Two hypoid pinions lie side by side in a robot's aluminium wrist housing, only 50 mm apart, and each needs a removable carrier for its two 15 × 35 × 11 mm angular contact bearings; that makes 400 carriers a year. The housing gives each one a 47 mm bore, 50 mm deep from the motor side, with six M3 threads on a 41 mm circle in its floor. A spur wheel of 42 mm turns in the same bore from 7 to 18 mm deep, and its hub ends at 24 mm. Tooth thrust is 2.2 kN continuously and 3.7 kN at peak in either direction, in an oil bath.

Only 3 mm of aluminium stand between the two bores, so there is no room for a flange. The carrier is a plain ring, 46.96 mm across and 26 mm long, that goes down to the bore's floor and is held from there.

Six M3 screws run through its full length. Their 3.4 mm holes lie midway in the wall, with 1.3 mm of metal left toward the bearings and as much outside. That is thin, and it is the reason for steel: I turn the ring from C45. At peak each screw carries 3,700 / 6 = 0.6 kN.

Both bearing seats are ground in one setting, so the pinion runs true. A 4 mm shoulder of 30 mm bore between them takes the thrust of the back-to-back pair. The ring starts 24 mm deep, where the wheel's hub ends, so the screw heads stay 3 mm clear of its teeth.

CAD program (build123d, mm):

```python
"""Wrist cartridge."""

import math
from collections import namedtuple
from build123d import *

X, Y, Z = Vector(1, 0, 0), Vector(0, 1, 0), Vector(0, 0, 1)
Thread = namedtuple("Thread", "pitch drill clear head key sink")  # ISO 261, ISO 273 and ISO 4762
METRIC = {3: Thread(0.5, 2.5, 3.4, 5.5, 2.5, 6.5), 4: Thread(0.7, 3.3, 4.5, 7, 3, 7.5), 5: Thread(0.8, 4.2, 5.5, 8.5, 4, 9.5),
    6: Thread(1, 5, 6.6, 10, 5, 11),
          8: Thread(1.25, 6.8, 9, 13, 6, 15), 10: Thread(1.5, 8.5, 11, 16, 8, 18), 12: Thread(1.75, 10.2, 13.5, 18, 10, 20),
          16: Thread(2, 14, 17.5, 24, 14, 28)}
Bolts = namedtuple("Bolts", "points way size length grip")  # points lie on the tapped face; way leads to the heads, which bear grip further on
Drilled = namedtuple("Drilled", "points way d depth size tap kind", defaults=(0, 0, "drill"))  # from points, against way; kind: drill, flat, ream or bore
Seat = namedtuple("Seat", "points way d height inner lead island", defaults=(0, 0, 0))  # a round pocket from its floor; inner is open already; lead: chamfer of a fit; island stays
Flat = namedtuple("Flat", "points way w h height walled", defaults=(False,))  # a milled face, by its middle; walled if the cutter must stay inside it
Slot = namedtuple("Slot", "points way w height")  # a keyway between two points on its floor
Bearing = namedtuple("Bearing", "bore od width")
Round = namedtuple("Round", "outside bore")  # both sides of a turned section, as (radius, z)


def on(point, way):
    """The plane through a point that faces one of the six ways."""
    return Plane(point, x_dir=Y if abs(way.X) > 0.5 else X, z_dir=way)


def at(point, way=Z):
    return on(point, way).location


def ring(z, d, count, first=0):
    return [Vector(d / 2, 0, z).rotate(Axis.Z, first + 360 * k / count) for k in range(count)]


def oblong(w, h, r, u=0, v=0):
    return [(u + i * w / 2, v + j * h / 2, r) for i, j in ((-1, -1), (1, -1), (1, 1), (-1, 1))]


def cleared(bolts, top=None, bottom=0):
    top = bolts.grip if top is None else top
    return Drilled([p + bolts.way * top for p in bolts.points], bolts.way, METRIC[bolts.size].clear, top - bottom)


def stepped(steps, side):
    """One side of a turned section from (z, d, z, d, ... z), with each outer corner chamfered; side: 1 outside, -1 in the bore."""
    zs, radii, points = steps[::2], [d / 2 for d in steps[1::2]], []
    for k, r in enumerate(radii):
        rises = [side * (r - radii[j]) if 0 <= j < len(radii) else 9 for j in (k - 1, k + 1)]
        first, last = (min(LEAD, rise) if r else 0 for rise in rises)
        points += [(r - side * first, zs[k]), (r, zs[k] + first)] if first > 0 else [(r, zs[k])]
        points += [(r, zs[k + 1] - last), (r - side * last, zs[k + 1])] if last > 0 else [(r, zs[k + 1])]
    return list(dict.fromkeys(points))


def turned(outside, bore=None):
    return Round(stepped(outside, 1), stepped(bore or (outside[0], 0, outside[-1]), -1))


LEAD = 0.5
PLAY = 0.04
CUTTER_R = 8  # inside corners of milled faces
PINION_BEARING = Bearing(15, 35, 11)
CARTRIDGE_Z = 24
CARTRIDGE_END = 50
WRIST_CARTRIDGE_D = 47
WRIST_CARTRIDGE_BOLTS = Bolts(ring(CARTRIDGE_END, 41, 6, 30), -Z, 3, 35, CARTRIDGE_END - CARTRIDGE_Z)
PINION_SLEEVE = CARTRIDGE_Z + PINION_BEARING.width, CARTRIDGE_END - PINION_BEARING.width
CARTRIDGE_BORE = (CARTRIDGE_Z, PINION_BEARING.od, PINION_SLEEVE[0], 30, PINION_SLEEVE[1], PINION_BEARING.od, CARTRIDGE_END)  # the pair stands back to back
WRIST_CARTRIDGE = turned((CARTRIDGE_Z, WRIST_CARTRIDGE_D - PLAY, CARTRIDGE_END), CARTRIDGE_BORE)


def polygon(corners):
    """A face from corners (u, v) or (u, v, radius)."""
    with BuildSketch() as sketch:
        with BuildLine():
            Polyline(*[c[:2] for c in corners], close=True)
        make_face()
        for corner in corners:
            if len(corner) > 2:
                fillet(sketch.vertices().sort_by_distance((*corner[:2], 0))[0], corner[2])
    return sketch.face()


def prism(plane, corners, height):
    return Solid.extrude(plane * polygon(corners), plane.z_dir * height)


def spun(profile):
    """A profile (radius, z) revolved about z."""
    return Solid.revolve(Plane.XZ * polygon(profile), 360, Axis.Z)


def cutter(cut):
    """What a feature takes away, at the origin."""
    if isinstance(cut, Flat):
        return prism(Plane.XY, oblong(cut.w, cut.h, CUTTER_R), cut.height + 1)
    if isinstance(cut, Slot):
        b = on(cut.points[0], cut.way).to_local_coords(cut.points[1])
        return Pos(b / 2) * prism(Plane((0, 0, 0), x_dir=b), oblong(b.length + cut.w, cut.w, cut.w / 2 - 0.01), cut.height + 1)
    r = cut.d / 2
    if isinstance(cut, Seat):
        core, top = max(min(cut.inner / 2 - 3, r - 2 * CUTTER_R), cut.island / 2), cut.height + 1
        mouth = [(r, cut.height - cut.lead), (r + cut.lead, cut.height), (r + cut.lead, top)] if cut.lead else [(r, top)]
        return spun([(core, 0), (r, 0), *mouth, (core, top)])
    point = r / math.tan(math.radians(59)) if cut.kind in ("drill", "ream") else 0
    wall = [(cut.size / 2, 0), (cut.size / 2, -cut.tap), (r, -cut.tap)] if cut.size else [(r, 0)]
    return spun([(0, 0), *wall, *([(r, -cut.depth)] if cut.depth > cut.tap else []), (0, -cut.depth - point)])


def machine(*cuts):
    """Takes milled faces, seats and holes out of the piece being built."""
    for cut in cuts:
        tool = cutter(cut)
        add([at(p, cut.way) * tool for p in cut.points[:1 if isinstance(cut, Slot) else None]], mode=Mode.SUBTRACT)


def turned_piece(section, *cuts):
    with BuildPart() as piece:
        with BuildSketch(Plane.XZ):
            Polygon(*section.outside, *section.bore[::-1], align=None)
        revolve(axis=Axis.Z)
        machine(*cuts)
    return piece.part


result = turned_piece(WRIST_CARTRIDGE, cleared(WRIST_CARTRIDGE_BOLTS))
```
